- Floor of a small quadcopter. It holds four arms from above and carries posts, boards and camera sides.
- Datum: crossing of the arms, x left, y rearward, mm.
- Arms lie underneath at 45 degrees. Their M2 screws come up at (±5, ±5) and (±17.5, ±17.5) into press nuts with a 3.3 mm knurl, 1.8 deep. A crash puts up to 230 N sideways on an outer screw.
- Posts, M2: (±12.5, -63.5), (±12, -26.6), (±9.1, 18.4), (±11, 57).
- Boards, M2 on 20 and 25.5 squares, centred on y -1.5 and 38. Arms cover the underside of the first set.
- Camera sides: tabs 4 x 2 at (±12.5, -56.5).
- Camera 20 wide and high, pivot at y -51.5, 12.3 above the floor. It reaches 10 ahead and 14 behind, and tilts 10 to 40 degrees.
- Motor wires pass the edge at y ±9.5.
- Propeller discs come within 17.8 of the centreline at y ±62.2.
- Outdoors; 400 a year.

The floor has to be flat, slim at both ends and full of holes, so it is routed and drilled from 3 mm T700 carbon twill laminate, the flight stock of arms and plates. That thickness takes the 1.8 mm knurl of a press nut in a 3.2 mm hole. The part is still listed in phenolic laminate, which is not flight stock; this must be changed before it is made.

The board screws over the arms must lie flush, so their holes are countersunk from below to 4.6 mm. This goes 1.2 mm deep and leaves 1.8 mm of straight hole.

Nose and tail are at most 15.2 mm in half width, which leaves at least 2.5 mm to the propeller discs. Round the arm screws the plate widens to 22 mm, which gives the outer nuts 4.5 mm from centre to edge. Between these lobes it narrows to 19.5 mm, where the motor wires come up.

At 40 degrees the camera's rear corner reaches 16.7 mm below its pivot, deeper than the floor, so a well 20.6 mm wide lets it through.

The tab slots are 4.1 x 2.15 mm with relieved corners, because a round cutter can't clear a square tab. A 5 mm centre hole and a window at y 38 are also cut.

The part in build123d (millimetres):

```python
"""Middle plate."""

from build123d import *

MIDDLE_T = 3
EDGE_BREAK = 0.3  # chamfer round the upper face
M2_CLEAR = 2.2
COUNTERSINK_D = 4.6
PRESS_HOLE = 3.2
NOSE_POST, FRONT_POST, TAIL_POST = (12.5, -63.5), (12, -26.6), (11, 57)
MID_POST = (9.1, 18.4)
POSTS = (NOSE_POST, FRONT_POST, MID_POST, TAIL_POST)
SMALL_STACK, LARGE_STACK = 20, 25.5
STACK_Y = -1.5  # boards up to 36 mm square lie ahead of the mid posts
VTX_Y = 38  # units up to 33.5 mm square lie between the mid and the tail posts
INNER_BOLT, OUTER_BOLT = 5, 17.5  # x and y of an arm's two screws
WAIST_HALF = 19.5
LOBE_HALF = OUTER_BOLT + 4.5  # the edge distance of the outer screws and their press nuts
LOBE_ROOT, LOBE_START = 12, 14.5  # y where a lobe begins and where it is full width; the motor wires pass between the lobes
WAIST = [(LOBE_HALF, -LOBE_START, 3), (WAIST_HALF, -LOBE_ROOT, 3), (WAIST_HALF, LOBE_ROOT, 3), (LOBE_HALF, LOBE_START, 3)]
CENTRE_HOLE_D = 5
FLOOR_HALF = 15.2
SWING_HALF = 10.3  # the corners of the tilted 20 mm flight camera dip into the floor
MIDDLE_OUTLINE = [
    (5.8, -62.6, 1.5), (7, -66.2, 0.6), (FLOOR_HALF, -66.2, 2), (FLOOR_HALF, -33.5, 3), (WAIST_HALF, -29, 3), (LOBE_HALF, -20, 8), *WAIST,
    (LOBE_HALF, 22, 6), (FLOOR_HALF, 31, 3), (FLOOR_HALF, 52.5, 4), (13.7, 56.5, 4), (13.7, 65, 2.5)]
CAMERA_WELL = [(SWING_HALF, -53.5, 1.2), (SWING_HALF, -39, 6), (7.5, -32.5, 2.5)]
VTX_WINDOW = (8, 15, 2.5)  # width, length, corner
CAMERA_GAP = 20.2  # for a 20 mm flight camera
CHEEK_FLANGE_T = 1.4
CAGE_T = 2
CAGE_X = CAMERA_GAP / 2 + CHEEK_FLANGE_T
FLOOR_TAB_Y, DECK_TAB_Y, TAB_L = -56.5, -41, 4  # this plate has slots at FLOOR_TAB_Y only
TAB_SIDE_PLAY, TAB_END_PLAY = 0.15, 0.1  # the sides of a tab are the uncut faces of the sheet
TAB_SLOT_W, TAB_SLOT_L = CAGE_T + TAB_SIDE_PLAY, TAB_L + TAB_END_PLAY
SLOT_RELIEF_R, SLOT_RELIEF_INSET = 0.5, 0.3  # clear the corners of a slot for its square tab


def both_sides(half):
    """A whole outline from its half on +x."""
    return [*half, *((-x, y, r) for x, y, r in reversed(half) if x)]


def pair(at):
    """A place on the left side, and its twin on the right."""
    return [at, (-at[0], at[1])]


def square(side, y=0):
    """The four holes of a square pattern on the centreline."""
    return [(sx * side / 2, y + sy * side / 2) for sy in (-1, 1) for sx in (1, -1)]


def rounded(corners):
    """A face through corners (x, y, radius)."""
    with BuildSketch(mode=Mode.PRIVATE) as sketch:
        with BuildLine():
            Polyline([c[:2] for c in corners], close=True)
        make_face()
        for x, y, radius in corners:
            if radius:
                fillet(sketch.vertices().sort_by_distance((x, y, 0))[0], radius)
    face = sketch.face()
    return face if face.normal_at().Z > 0 else -face


POST_HOLES = [at for post in POSTS for at in pair(post)]
NUT_HOLES = square(2 * INNER_BOLT) + square(2 * OUTER_BOLT)
STACK_HOLES = square(SMALL_STACK, STACK_Y) + square(LARGE_STACK, STACK_Y)
VTX_HOLES = square(SMALL_STACK, VTX_Y) + square(LARGE_STACK, VTX_Y)
FLOOR_SLOTS, DECK_SLOTS = (pair((CAGE_X + CAGE_T / 2, y)) for y in (FLOOR_TAB_Y, DECK_TAB_Y))


def tab_slot():
    """The slot for a tab of a cage side, with relieved corners."""
    with BuildSketch(mode=Mode.PRIVATE) as slot:
        Rectangle(TAB_SLOT_W, TAB_SLOT_L)
        with GridLocations(TAB_SLOT_W - 2 * SLOT_RELIEF_INSET, TAB_SLOT_L - 2 * SLOT_RELIEF_INSET, 2, 2):
            Circle(SLOT_RELIEF_R)
    return slot.face()


def break_edge(part):
    """Chamfers the outline of a plate's upper face."""
    chamfer(part.faces().sort_by(Axis.Z)[-1].outer_wire().edges(), EDGE_BREAK)


with BuildPart() as plate:
    with BuildSketch():
        add(rounded(both_sides(MIDDLE_OUTLINE)))
        Circle(CENTRE_HOLE_D / 2, mode=Mode.SUBTRACT)
        add(rounded(both_sides(CAMERA_WELL)), mode=Mode.SUBTRACT)
        with Locations((0, VTX_Y)):
            RectangleRounded(*VTX_WINDOW, mode=Mode.SUBTRACT)
        with Locations(*FLOOR_SLOTS):
            add(tab_slot(), mode=Mode.SUBTRACT)
        with Locations(*POST_HOLES, *VTX_HOLES):
            Circle(M2_CLEAR / 2, mode=Mode.SUBTRACT)
        with Locations(*NUT_HOLES):
            Circle(PRESS_HOLE / 2, mode=Mode.SUBTRACT)
    extrude(amount=MIDDLE_T)
    break_edge(plate)
    # The stack screws and their nuts go on either pattern, and have no part in the arm clamp
    for at in STACK_HOLES:
        with Locations(Location((*at, 0), (180, 0, 0))):
            CounterSinkHole(M2_CLEAR / 2, COUNTERSINK_D / 2, counter_sink_angle=90)

result = plate.part
```
